The camera or sensor of a survey drone, up to 5 kg and at 3 g in a hard landing, hangs from this deck on four rubber dampers with M3 studs, set 68 mm apart across and 94 mm apart lengthwise around x 0, y 778 (y aft from the nose). Two upright side walls with inner faces at x ±73 and 3 mm thick end at y 800, each with a slot 3.3 mm high and 14 mm deep, open aft, at z 278; a frame with its front face at y 864 has a slot 30.3 by 3.3 mm at the same height, and another frame's rear face lies at y 692, but at this height that frame is open across the whole width between the walls. A tube crosses above with its underside at z 284.5, the camera's cable comes down at x -3.5, y 801, and 150 aircraft are built a year.

At 3 g the payload pulls with 5 × 29.4 = 147 N, or 37 N at each damper. A flat deck between the walls can carry that, so I cut it from 3 mm plywood on the laser. It bonds well and leaves 5 mm under the tube. The face grain must run from wall to wall: each front damper bends the 56 mm wide strip ahead of the window with 37 × 39 = 1,440 N mm, or 17 MPa, and three-ply birch bears about 60 MPa along its face grain but only about 10 across it.

The deck measures 145.7 by 171.7 mm, with 0.15 mm for glue at the walls and at the rear frame; the front edge has the same gap but stays free, as the frame there is open. A 14 mm long step on each side enters the wall slots, and a 30 mm tab enters the rear frame. The parts therefore locate each other while the glue sets. The front dampers, though, sit 55 mm ahead of the steps. On the steps alone, their 2 × 37 × 55 = 4,070 N mm would bend the two 17.9 mm strips beside the window to 76 MPa, which the plywood can't bear. Their load hangs on the edge bonds along the walls, so these must get a 4 mm fillet of thickened epoxy above and below the deck. The rear tab matters because the rear dampers sit 25 mm behind the end of the walls.

A window 110 by 60 mm with 20 mm corners lies between the damper rows. It saves weight where no damper pulls and lets the camera's cable through. The damper holes are 3.4 mm.

The model, in CadQuery:

```python
"""Payload deck. x and y are the aircraft's; z = 0 is the middle of the plywood, at the aircraft's z 278."""

import cadquery as cq

PLY, FORMER = 3, 4
BOND = 0.15
CLEAR = {2: 2.2, 2.2: 2.5, 3: 3.4, 4: 4.5, 5: 5.5, 6: 6.6}
REAR_FRAME_Y = 688
BAY_FRAME_Y = 864
FLOOR_TAB, DECK_TAB = 30, 14
BOX_HALF = 73
LONGERON_END = 800
CAMERA_Y = 778
DAMPERS = (68, 94)


front, rear, half = REAR_FRAME_Y + FORMER + BOND, BAY_FRAME_Y - BOND, BOX_HALF - BOND

longeron_tabs = cq.Workplane("XY", origin=(0, LONGERON_END - DECK_TAB / 2, 0)).box(2 * (BOX_HALF + PLY), DECK_TAB, PLY)
frame_tab = cq.Workplane("XY", origin=(0, rear, 0)).box(FLOOR_TAB, 2 * FORMER, PLY)
window = cq.Workplane("XY", origin=(0, CAMERA_Y, 0)).box(110, 60, PLY).edges("|Z").fillet(20)
damper_holes = (
    cq.Workplane("XY", origin=(0, CAMERA_Y, 0))
    .rarray(*DAMPERS, 2, 2)
    .circle(CLEAR[3] / 2)
    .extrude(PLY, both=True)
)

deck = (
    cq.Workplane("XY", origin=(0, (front + rear) / 2, 0))
    .box(2 * half, rear - front, PLY)
    .union(longeron_tabs)
    .union(frame_tab)
    .cut(window)
    .cut(damper_holes)
)

result = deck
```
